Two grips in one piece: it clamps a cord's aramid yarn on a metal anchor, and the cord's jacket just behind. Zero is the front end of the anchor's barrel; positions run towards the cord.

- Barrel: 5 mm in diameter, 0 to 6.2, with grooves 0.2 mm deep at 1.5, 3.0 and 4.5.
- Jacket: 3 mm outside, from 6.8 on, supported inside by a steel eyelet of 2 mm that ends at 12.5.
- The shell's bore round the front is 6.6 mm.
- A rubber boot is pulled over the piece afterwards, and covers it from 3.9 on.
- The yarn carries up to 90 N; the jacket must not creep out, at work from 0 to 70 °C or in storage from -40 to 85 °C.
- It is closed once, at assembly, without cracking.
- 100,000 a year.

Closing once without cracking or springing back asks for a soft metal. Copper, cold formed and pierced as a stepped ring, then annealed because forming hardens it, does that with little waste.

As crimped, the wall is 0.5 mm. The front closes to 5 mm on the barrel and is 6 mm outside, which leaves 0.3 mm all round in the shell's bore. Three beads press 0.15 mm into the barrel's grooves, so the yarn is bent as well as squeezed and doesn't rely on friction alone.

Behind the barrel the sleeve tapers to a 2.8 mm bore. On the eyelet this squeezes the jacket's wall from 0.5 to 0.4 mm, a fifth, enough to grip without cutting it. The sleeve ends at 11.2, while the eyelet still backs the jacket. The taper between the two sizes also leads the boot on.

How much the yarn holds is to be tested, and whether the jacket stays put after storage at -40 and at 85 °C.

The model, in CadQuery:

```python
"""Crimp sleeve. As crimped: into the anchor's grooves in front; behind, it squeezes the jacket's wall by a fifth on the eyelet. The yarn under it is left out. The axis is Y, and the front end of the anchor's barrel is at y = 65.8"""

import cadquery as cq

BARB_D = 5
BARB_END = 72
BARB_YS = (67.3, 68.8, 70.3)
SLEEVE_Y, SLEEVE_STEP, SLEEVE_END, SLEEVE_T, CRIMP_D = 66.2, 73.5, 77, 0.5, 2.8


def sleeve_profile(grow, dents=()):
    r = BARB_D / 2 + grow
    beads = [p for y in dents for p in ((r, y - 0.3), (r - 0.15, y), (r, y + 0.3))]
    return [(r, SLEEVE_Y), *beads, (r, BARB_END), (CRIMP_D / 2 + grow, SLEEVE_STEP), (CRIMP_D / 2 + grow, SLEEVE_END)]


result = (
    cq.Workplane("XY")
    .polyline(sleeve_profile(0, BARB_YS) + sleeve_profile(SLEEVE_T, BARB_YS)[::-1])
    .close()
    .revolve(360, (0, 0, 0), (0, 1, 0))
)
```
